Four screws clamp a motor's two end shields on its stator stack. Distances run from the seat under the head.
- The screw passes through 111.5 mm of shield and stack, in 5.5 mm holes.
- Beyond that is an M5 × 0.8 thread in cast aluminium, 11 mm deep; the drilled hole goes on to 13.5 mm.
- The head lies in a 9.5 mm counterbore, 5 mm deep, and mustn't stand out of it. It is driven from the front.
- Tightening torque is 3 N m, for a pull of about 3 kN.
- The motor heats and cools by some 50 K, in damp air.
- 20,000 a year.

Screws of this length and number are cold-headed from wire and thread-rolled, in 23MnB4, then hardened and zinc-plated against damp.

The length is 120 mm, which puts 8.5 mm of thread in the aluminium, 1.7 times the diameter, and stays clear of the thread's end. The shank keeps the 4.5 mm of the wire on which the M5 thread is rolled. Only the last 18 mm is threaded.

At 3 kN the thread's 14.2 mm² carries 211 MPa, modest for hardened steel. The long shank stretches 3,000 × 111.5 / (15.9 × 205,000) = 0.10 mm, a useful reserve when the joint warms or settles.

The head is 8.5 mm across and 5 mm high, so it ends level with the counterbore. It presses on the aluminium with 3,000 / 33 = 91 MPa. A 4 mm hexagon socket, 2.5 mm deep, drives it from the front.

The model, in CadQuery:

```python
"""Tie screw. A long screw with the head of ISO 4762; its shank keeps the size of the wire that the thread is rolled on."""

import math

import cadquery as cq

TIE_D, TIE_L = 5, 120
TIE_WIRE, TIE_THREAD_L, TIE_SOCKET, TIE_SOCKET_DEPTH = 4.5, 18, 4, 2.5
TIE_HEAD_D, TIE_HEAD_EDGE = 8.5, 0.4
LEAD_IN = 0.5

head, shank_r, end = TIE_HEAD_D / 2, TIE_WIRE / 2, TIE_THREAD_L - TIE_L
screw = (
    cq.Workplane("XZ")
    .polyline([(0, TIE_D), (head - TIE_HEAD_EDGE, TIE_D), (head, TIE_D - TIE_HEAD_EDGE), (head, 0), (shank_r, 0),
               (shank_r, end), (TIE_D / 2, end), (TIE_D / 2, LEAD_IN - TIE_L), (TIE_D / 2 - LEAD_IN, -TIE_L),
               (0, -TIE_L)])
    .close()
    .revolve(360, (0, 0), (0, 1))
    .faces(">Z")
    .workplane(origin=(0, 0, TIE_D))
    .polygon(6, TIE_SOCKET / math.cos(math.pi / 6))
    .cutBlind(-TIE_SOCKET_DEPTH)
)

result = screw
```
